Design the clamp that holds a small lever mechanism upright for life testing, 20 a year. Specimens are changed often, from above.

Datum: the foot's top face, straight under the motor's axis; x right, y to the rear from your front face. The specimen is a 13 mm round body standing at (0, 14.5). Its 14.5 mm collar must rest at z = 45. A 3 mm cross shaft with a 4.6 mm retaining ring runs along y at z = 44 and must turn freely. The body ends at z = 34; leave it open below.

The foot offers a slot along y, 23.4 x 6.5 mm and 1.5 deep with round ends, centred at (12, 12). There is a 4.03 mm dowel hole at its centre, and M4 screws come up at y = 4.5 and 19.5, reaching z = 8. The dowel should be fixed in your part. A seized specimen pushes sideways with 20 N at y = 51, z = 72. Twist must stay under half a degree.

The specimen must stand over open space while the fixings sit 12 mm to its right. That gives an inverted L: a 7 mm leg on the right and a head 24 mm square and 10.5 thick, milled from 6061-T6 and anodised.

The head has a 13 mm bore with a 0.5 mm slit to the front, closed by an M4 screw across it. Behind the bore 3 mm of wall remains as the spring. A 5 mm groove across the top clears both the shaft and its 4.6 mm ring, and is open upwards so the specimen drops in.

Below, a tongue of 23 x 6.4 mm stands on the slot's floor, and the rest of the leg clears the foot by 0.2 mm. The 0.1 mm of side play limits twist to about 0.35 degrees. A 3.98 mm hole grips the dowel.

The side load bends the tongue hardest. With 20 N acting 73.5 mm above the slot's floor it carries about 1,470 / 127 = 12 MPa.

CAD program (OpenSCAD, mm):

```openscad
// Holder.

$fn = 96;
eps = 0.01;

CLEAR = [[3, 3.4], [4, 4.5], [5, 5.5], [6, 6.6]];  // clearance holes
TAP_DRILL = [[3, 2.5], [4, 3.3], [5, 4.2], [6, 5.0]];
FOOT_T = 15;
AXIS_H = 59;
HOLDER_D = 24;
HOLDER_H = 45;
HOLDER_LEFT = -8.5;
HOLDER_RIGHT = 15.5;
LEG_T = 7;
HEAD_T = 10.5;
HOLDER_FILLET = 1.5;
LEG_X = HOLDER_RIGHT - LEG_T / 2;
BORE_D = 13;
BORE_Y = 14.5;
BORE_CHAMFER = 0.3;
GROOVE_D = 5;
SLIT_W = 0.5;
GROOVE_Z = AXIS_H - FOOT_T;
CLAMP_Y = 4.5;  // 1 N m holds a specimen; the wall behind the bore stays elastic at 3
CLAMP_Z = 38.5;
TONGUE_L = 23;  // the leg stands on a tongue, which clocks it about its dowel
TONGUE_W = 6.4;
TONGUE_IN = 1.5;
TONGUE_CHAMFER = 0.3;
LEG_GAP = 0.2;
LEG_SCREW_Y = [4.5, 19.5];
LEG_TAP = 11.5;
DOWEL_DRILL = 10.5;
DOWEL_PRESS = 3.98;
DRILL_PAST = 2.5;  // blind holes are drilled this far past their thread

leg = HOLDER_RIGHT - LEG_T;
neck = HOLDER_H - HEAD_T;

// The room of a blind tapped hole below z = 0: thread, core hole and drill point.
module blind_tap(m, depth, drilled) {
    core = lookup(m, TAP_DRILL) / 2;
    rotate_extrude()
        polygon([
            [0, eps],
            [0, -drilled - core * tan(20)],
            [core, -drilled],
            [core, -depth],
            [m / 2, -depth],
            [m / 2, eps]
        ]);
}

module outline() {
    difference() {
        offset(r = -HOLDER_FILLET) offset(delta = HOLDER_FILLET)
            polygon([
                [leg, LEG_GAP],
                [HOLDER_RIGHT, LEG_GAP],
                [HOLDER_RIGHT, HOLDER_H],
                [HOLDER_LEFT, HOLDER_H],
                [HOLDER_LEFT, neck],
                [leg, neck]
            ]);
        // clears the specimen's camshaft
        hull()
            for (z = [GROOVE_Z, HOLDER_H + GROOVE_D])
                translate([0, z]) circle(d = GROOVE_D);
    }
}

module tongue() {
    hull()
        for (side = [-1, 1])
            translate([LEG_X, HOLDER_D / 2 + side * (TONGUE_L - TONGUE_W) / 2, -TONGUE_IN]) {
                cylinder(h = TONGUE_CHAMFER, r1 = TONGUE_W / 2 - TONGUE_CHAMFER, r2 = TONGUE_W / 2);
                translate([0, 0, TONGUE_CHAMFER])
                    cylinder(h = TONGUE_IN + LEG_GAP - TONGUE_CHAMFER + eps, d = TONGUE_W);
            }
}

module bore() {
    translate([0, BORE_Y, neck - eps])
        cylinder(h = HEAD_T + 2 * eps, d = BORE_D);
    translate([0, BORE_Y, HOLDER_H - BORE_CHAMFER])
        cylinder(h = BORE_CHAMFER + eps, r1 = BORE_D / 2, r2 = BORE_D / 2 + BORE_CHAMFER + eps);
}

module slit() {
    translate([-SLIT_W / 2, -eps, neck - eps])
        cube([SLIT_W, BORE_Y + eps, HEAD_T + 2 * eps]);
}

module clamp_screw() {
    translate([0, CLAMP_Y, CLAMP_Z]) {
        rotate([0, 90, 0]) cylinder(h = HOLDER_RIGHT + eps, d = 4);
        rotate([0, -90, 0]) cylinder(h = -HOLDER_LEFT + eps, d = lookup(4, CLEAR));
    }
}

difference() {
    union() {
        translate([0, HOLDER_D, 0]) rotate([90, 0, 0])
            linear_extrude(height = HOLDER_D) outline();
        tongue();
    }
    bore();
    slit();
    clamp_screw();
    for (y = LEG_SCREW_Y)
        translate([LEG_X, y, -TONGUE_IN]) rotate([180, 0, 0])
            blind_tap(4, LEG_TAP, LEG_TAP + DRILL_PAST);
    translate([LEG_X, HOLDER_D / 2, -TONGUE_IN - eps])
        cylinder(h = DOWEL_DRILL + eps, d = DOWEL_PRESS);
}
```
